A switching device hooks one lip of a 35 mm hat rail rigidly, and this part (100,000 a year) must catch the other lip by itself, hold it without rattle and let go when pulled with a screwdriver. With x measured from the rail's centreline and z from the device's rear face, the lip ends at x = 17.5 and lies between z = 4 and 5. The part slides along x in a channel 15.4 mm wide from z = 2.1 to 5.3, with a 6.4 mm slot below it, open to the rear; the device's end face is at x = 34, and recesses 1.1 mm deep in the channel's sides end in shoulders at x = 25. A spring 4 mm across, half sunk in the channel's roof, pushes the part inward from x = 31.5; it is 10.5 mm long at rest and gives 9 N there and 18 N after 2.5 mm.

Snapping on, holding tight and staying captive are all asked of one small part, so it is injection-moulded in glass-filled nylon with its own spring arms.

The nose reaches to x = 15.95. A ramp underneath lets the lip push it aside, and its upper face rises at 15°, so the spring wedges the lip against the device. A travel of 2.5 mm draws the nose back to x = 18.45, clear of the lip.

Wings ride on the channel's lips, with a 6 mm keel between them. Two arms, 1.2 mm thick and 13 mm long, carry barbs that stand out 0.9 mm. They flex through the channel on assembly, spring into the recesses and stop at the shoulders.

Half of the spring lies in a trough in the top face. Outside the device, a loop with an opening of about 8 x 3 mm takes the screwdriver, and its inner face stops the latch against the end at x = 34.

The part in FreeCAD (millimetres):

```python
"""Latch."""

from math import radians, tan

import FreeCAD as App
import Part
from FreeCAD import Vector

DRAFT = 0.5
ENDS = (1, -1)
RAIL_X = 17.65
RAIL_GRIP = 1.7
NOSE_X = 34
LATCH_TRAVEL, LATCH_X, LATCH_Y = 2.5, 38.3, 7.5
LATCH_Z, LATCH_WING, PLAY = (0.4, 5.2), 2.2, 0.2
LATCH_WEB, LATCH_KEEL, LATCH_SPRING_X, LATCH_STOP_X, ARM_ROOT_X = 4.9, 3, 21, 25, 33
LATCH_WEDGE = (3.75, 4.3)  # the nose rises 15 degrees and presses the rail's lip to the base
LATCH_SPRING = (0.6, 4, 9, 13, 10.5)


def lean(height):
    return height * tan(radians(DRAFT))


def times(sign, sizes):
    return tuple(sign * v for v in sizes)


def box(x, y, z):
    """A box over a span of each axis."""
    spans = [sorted(span) for span in (x, y, z)]
    return Part.makeBox(*(b - a for a, b in spans), Vector(*(a for a, b in spans)))


def prism(corners, way):
    """Extrudes an outline along a vector."""
    return Part.Face(Part.makePolygon(corners + corners[:1])).extrude(way)


def both_y(half):
    return [*half, *((x, -y) for x, y in reversed(half))]


low, top = LATCH_Z
barb = LATCH_STOP_X - LATCH_TRAVEL

# the nose goes behind the rail's lip; its ramp lets the lip push it aside
nose = [(RAIL_X - RAIL_GRIP, LATCH_WEDGE[0]), (RAIL_X - RAIL_GRIP, 3.3), (RAIL_X + 0.2, 1.2), (NOSE_X + 1, 1.2), (NOSE_X + 1, top), (RAIL_X + 0.3, top), (RAIL_X + 0.3, LATCH_WEDGE[1])]
latch = prism([Vector(x, -LATCH_Y, z) for x, z in nose], Vector(0, 2 * LATCH_Y, 0))
for side in ENDS:
    latch = latch.cut(box((barb - 3.6, NOSE_X + 1), times(side, (LATCH_WEB, LATCH_Y)), (low, top)))
for side in ENDS:  # its body rides on the base's lips, its keel between them
    latch = latch.cut(box((0, NOSE_X + 1), times(side, (LATCH_KEEL, LATCH_Y)), (low, LATCH_WING)))

# wings, slit into two arms whose barbs stop it in the base
wing = [(NOSE_X + 1, -LATCH_Y), (barb, -LATCH_Y), (barb, -LATCH_Y - 0.9), (barb - 0.5, -LATCH_Y - 0.9), (barb - 2.5, -LATCH_Y + 0.2), (barb - 2.5, -LATCH_Y + 1.2), (ARM_ROOT_X, -LATCH_Y + 1.2), (ARM_ROOT_X, -LATCH_WEB + 0.5)]
wings = prism([Vector(x, y, LATCH_WING) for x, y in both_y(wing)], Vector(0, 0, top - LATCH_WING))

head = box((NOSE_X + lean(LATCH_WING), LATCH_X), (-LATCH_Y, LATCH_Y), (low, top))
corners = [e for e in head.Edges if e.BoundBox.ZLength > 1 and e.CenterOfMass.x > LATCH_X - 0.1]
head = head.makeFillet(2.5, corners)
latch = latch.fuse(wings).fuse(head).removeSplitter()

# screwdriver loop, drafted: narrows toward the bottom
x1, x2, y = NOSE_X - 0.5, LATCH_X - 1.9, 4
slope = lean(top - low)
loop = Part.makeWedge(x1, -top, -y, -y + slope, x1 + slope, x2, -low, y, y - slope, x2 - slope)
loop.rotate(Vector(0, 0, 0), Vector(1, 0, 0), -90)
loop = loop.makeFillet(0.8, [e for e in loop.Edges if e.BoundBox.ZLength > 1])
latch = latch.cut(loop)

# spring pocket, its sides drafted open toward the top
depth = LATCH_SPRING[1] / 2
half = LATCH_SPRING[1] / 2 + PLAY
pocket = [(-half, top - depth), (half, top - depth), (half + lean(depth), top), (-half - lean(depth), top)]
latch = latch.cut(prism([Vector(LATCH_SPRING_X, y, z) for y, z in pocket], Vector(LATCH_SPRING[4] + 0.8, 0, 0)))

result = latch.removeSplitter()
Part.show(result)
```
